- Body of a small four-wheeled robot: it holds four gear motors and carries the owner's electronics. 3,000 a year, for dry indoor use.
- Datum: centreline x = 0, floor z = 0, y rearward. Axles at y = -57 and 69, z = 30.
- Motor faces bear at x = ±48.5. From each axle toward the middle: 5.4 mm shaft at 0; 4 mm nub at 11.25; M3 screws at 20.6, 8.75 above and below; a 1.8 x 2.2 mm lug at 30.
- Motors are 22.5 mm high and 18.8 mm deep. The 60 mm wheels begin at x = ±58.7.
- Front: ranger with two 16 mm transducers 26 mm apart, M1.6 screws on about 41 x 16.5 mm.
- Top: computer board, M2.5 on 58 x 49 mm; M4 accessories on 8 mm pitch; M3 hardware; 8 mm plugs pass up from below.
- Load 10 N on top. At least 12 mm floor clearance, at most 220 mm long.

The motors need upright faces and the electronics a level one, so one folded sheet does both. It is 5052-H32 aluminium, 1.5 mm thick, laser cut and bent three times at 1.5 mm inside radius.

The deck lies at 46.5 mm and the walls are 33 mm deep, which centres them on the axles and leaves 13.5 mm below. The motors' tops, at 41.25 mm, stay under the start of the bend at 43.5 mm, so they sit flat on the wall. A 1.5 mm hole at each front corner relieves the meeting bends.

Holes follow the neighbours with play: 9.5 mm for the shaft, 4.6 for the nub, 3.4 for the motor screws, 17 for the transducers. The ranger's 2.5 mm holes let M1.6 screws suit boards that vary. Two 20 mm openings pass the plugs.

A 20 mm strip of deck with all 10 N at mid-span sees 10 x 94 / 4 / 7.5 = 31 MPa, far below yield.

The part in CadQuery (millimetres):

```python
"""Shell. Deck, two side walls and the front wall; the rear is open."""

import math

import cadquery as cq

WHEEL_R = 30
WHEELBASE = 126
MIDDLE_Y = 6                                # midway between the axles
SHEET, BEND_R = 1.5, 1.5
SHELL_W, WALL_H = 100, 33
FRONT_Y, REAR_Y, DECK_Z = -98, 97, 46.5
SEAM_LIP, RELIEF_D = 0.8, 1.5               # below the bends the walls reach toward the open corner seam
FRONT_CORNER_R, SIDE_CORNER_R = 5, 4
GRID, FINE_GRID = 8, 7
GRID_HOLE, M3_HOLE, SMALL_HOLE = 4.5, 3.3, 2.8              # M4, M3 and M2.5 screws pass after coating
OPENING_D, OPENINGS_Y = 20, (-25, 2.5)
CLUSTER_X, REAR_CLUSTER_Y, ROWS_Y, FINE_GRID_Y = 40, 82, -60, -88.5
BOARD_HOLES = [(24.5, 35.5), (24.5, 93.5), (21, 27.5), (21, 89), (27.5, 10.5), (44.5, 10.5)]  # the first two, mirrored: Raspberry Pi, 58 x 49
SLOT_W = M3_HOLE
LONG_SLOT, LONG_SLOT_Y, LONG_SLOT_PITCH = 42, 58, 13
DECK_SLOT, DECK_SLOT_X = 17, 36
WINDOW_D, WINDOW_X, WINDOW_Z = 17, 13, 31                   # for the transducers of an HC-SR04 ranger: 16 across, 26 apart
RANGER_HOLE, RANGER_HOLE_X, RANGER_HOLE_Z = 2.5, 20.5, 8.25         # an HC-SR04 board's 41 x 16.5, with play for M1.6 screws in boards of 40 x 16 to 42 x 17
CUTOUT_W, CUTOUT_H, CUTOUT_Z = 11, 5, 7.7                           # below and above the windows' middle; 1 of web is left beside them
CUTOUT_RADII = (0.5, 1), (2, 0.5)                                   # of the lower and the upper cut-out: its lower corners, its upper corners
LOW_ROW_Z, FRONT_SLOT, FRONT_SLOT_X = 17.2, 18, 33
HUB_HOLE, SPARE_HOLE_Y, LUG_HOLE = 5, 21, 3.5
SHAFT_HOLE, NUB_HOLE, SCREW_HOLE = 9.5, 4.6, 3.4
MOUNT_X = 20.6
MOUNT_PITCH = 17.5
AXLE_X = 11.25
LUG_X = 30
OUTER_R = SHEET + BEND_R
SIDE_BEND, FRONT_BEND = SHELL_W / 2 - OUTER_R, FRONT_Y + OUTER_R        # where the deck's flat ends
WALL_TOP, HEM_Z, WALL_IN = DECK_Z - OUTER_R, DECK_Z - WALL_H, SHELL_W / 2 - SHEET
SIDES = (-1, 1)

DECK_M3_HOLES = [(i * FINE_GRID, FINE_GRID_Y + j * FINE_GRID) for j in range(3) for i in (-1, 0, 1)]
DECK_GRID_HOLES = [
    *[(i * 2 * GRID, ROWS_Y + j * GRID) for j in range(3) for i in (-1, 0, 1)],
    *[(s * (CLUSTER_X - i * GRID), j * GRID / 2) for s in SIDES for j in SIDES for i in range(3)],
    *[(s * (CLUSTER_X - i * GRID), REAR_CLUSTER_Y + j * GRID) for s in SIDES for j in range(2) for i in range(2)],
]
SIDE_SMALL_HOLES = [
    *[(MIDDLE_Y + i * FINE_GRID, WHEEL_R + j * FINE_GRID) for i, j in ((1, 0), (0, 1), (-1, 0), (0, -1))],
    *[(MIDDLE_Y + end * SPARE_HOLE_Y, WHEEL_R) for end in SIDES],
]


def motor_holes(x, z=0):
    """One hole in the face of a TT gear motor, at both axles."""
    return [(MIDDLE_Y + end * (WHEELBASE / 2 - x), WHEEL_R + z) for end in SIDES]


def bend_section(plane, u):
    """A quarter ring that leaves the deck at u and turns down toward +u."""
    k = math.sqrt(0.5)
    return (
        cq.Workplane(plane)
        .moveTo(u, DECK_Z - SHEET)
        .lineTo(u, DECK_Z)
        .threePointArc((u + k * OUTER_R, WALL_TOP + k * OUTER_R), (u + OUTER_R, WALL_TOP))
        .lineTo(u + BEND_R, WALL_TOP)
        .threePointArc((u + k * BEND_R, WALL_TOP + k * BEND_R), (u, DECK_Z - SHEET))
        .close()
    )


front_half, side_start, lip_z = SIDE_BEND + SEAM_LIP, FRONT_BEND - SEAM_LIP, WALL_TOP - SEAM_LIP

side_wall = (
    cq.Workplane("YZ", origin=(WALL_IN, 0, 0))
    .polyline([(side_start, HEM_Z), (REAR_Y, HEM_Z), (REAR_Y, WALL_TOP), (FRONT_BEND, WALL_TOP), (side_start, lip_z)])
    .close()
    .pushPoints(SIDE_SMALL_HOLES).circle(SMALL_HOLE / 2)
    .pushPoints([(MIDDLE_Y, WHEEL_R)]).circle(HUB_HOLE / 2)
    .pushPoints(motor_holes(LUG_X)).circle(LUG_HOLE / 2)
    .pushPoints(motor_holes(MOUNT_X, MOUNT_PITCH / 2) + motor_holes(MOUNT_X, -MOUNT_PITCH / 2)).circle(SCREW_HOLE / 2)
    .pushPoints(motor_holes(AXLE_X)).circle(NUB_HOLE / 2)
    .pushPoints(motor_holes(0)).circle(SHAFT_HOLE / 2)
    .extrude(SHEET)
    .edges("|X and <Z").fillet(SIDE_CORNER_R)
)
side_bend = bend_section(cq.Plane((0, REAR_Y, 0), (1, 0, 0), (0, -1, 0)), SIDE_BEND).extrude(REAR_Y - FRONT_BEND)
side = side_wall.union(side_bend)

deck = (
    cq.Workplane("XY", origin=(0, 0, DECK_Z - SHEET))
    .moveTo(0, (FRONT_BEND + REAR_Y) / 2)
    .rect(2 * SIDE_BEND, REAR_Y - FRONT_BEND)
    .pushPoints(DECK_M3_HOLES).circle(M3_HOLE / 2)
    .pushPoints(DECK_GRID_HOLES).circle(GRID_HOLE / 2)
    .pushPoints([(s * x, y) for s in SIDES for x, y in BOARD_HOLES]).circle(SMALL_HOLE / 2)
    .pushPoints([(0, y) for y in OPENINGS_Y]).circle(OPENING_D / 2)
    .pushPoints([(i * LONG_SLOT_PITCH, LONG_SLOT_Y) for i in (-1, 0, 1)]).slot2D(LONG_SLOT, SLOT_W, 90)
    .pushPoints([(s * DECK_SLOT_X, FINE_GRID_Y) for s in SIDES]).slot2D(DECK_SLOT, SLOT_W)
    .extrude(SHEET)
)

front_bend = bend_section(cq.Plane((0, 0, 0), (0, -1, 0), (-1, 0, 0)), -FRONT_BEND).extrude(SIDE_BEND, both=True)
front_wall = (
    cq.Workplane("XZ", origin=(0, FRONT_Y + SHEET, 0))
    .polyline([(-front_half, HEM_Z), (front_half, HEM_Z), (front_half, lip_z), (SIDE_BEND, WALL_TOP), (-SIDE_BEND, WALL_TOP), (-front_half, lip_z)])
    .close()
    .pushPoints([(s * RANGER_HOLE_X, WINDOW_Z + j * RANGER_HOLE_Z) for s in SIDES for j in SIDES]).circle(RANGER_HOLE / 2)
    .pushPoints([(s * FINE_GRID, LOW_ROW_Z) for s in SIDES]).circle(M3_HOLE / 2)
    .pushPoints([(s * FRONT_SLOT_X, LOW_ROW_Z) for s in SIDES]).slot2D(FRONT_SLOT, SLOT_W)
    .pushPoints([(s * WINDOW_X, WINDOW_Z) for s in SIDES]).circle(WINDOW_D / 2)
    .extrude(SHEET)
    .edges("|Y and <Z").fillet(FRONT_CORNER_R)
)
for j, (lower_r, upper_r) in zip(SIDES, CUTOUT_RADII):
    cutout = (
        cq.Workplane("XZ", origin=(0, FRONT_Y + SHEET, WINDOW_Z + j * CUTOUT_Z))
        .rect(CUTOUT_W, CUTOUT_H)
        .extrude(SHEET)
        .edges("|Y and <Z").fillet(lower_r)
        .edges("|Y and >Z").fillet(upper_r)
    )
    front_wall = front_wall.cut(cutout)

reliefs = (
    cq.Workplane("XY", origin=(0, FRONT_BEND, DECK_Z))
    .pushPoints([(s * SIDE_BEND, 0) for s in SIDES])
    .circle(RELIEF_D / 2)
    .extrude(-OUTER_R)
)

result = (
    deck
    .union(side)
    .union(side.mirror("YZ"))
    .union(front_bend)
    .union(front_wall)
    .cut(reliefs)
)
```
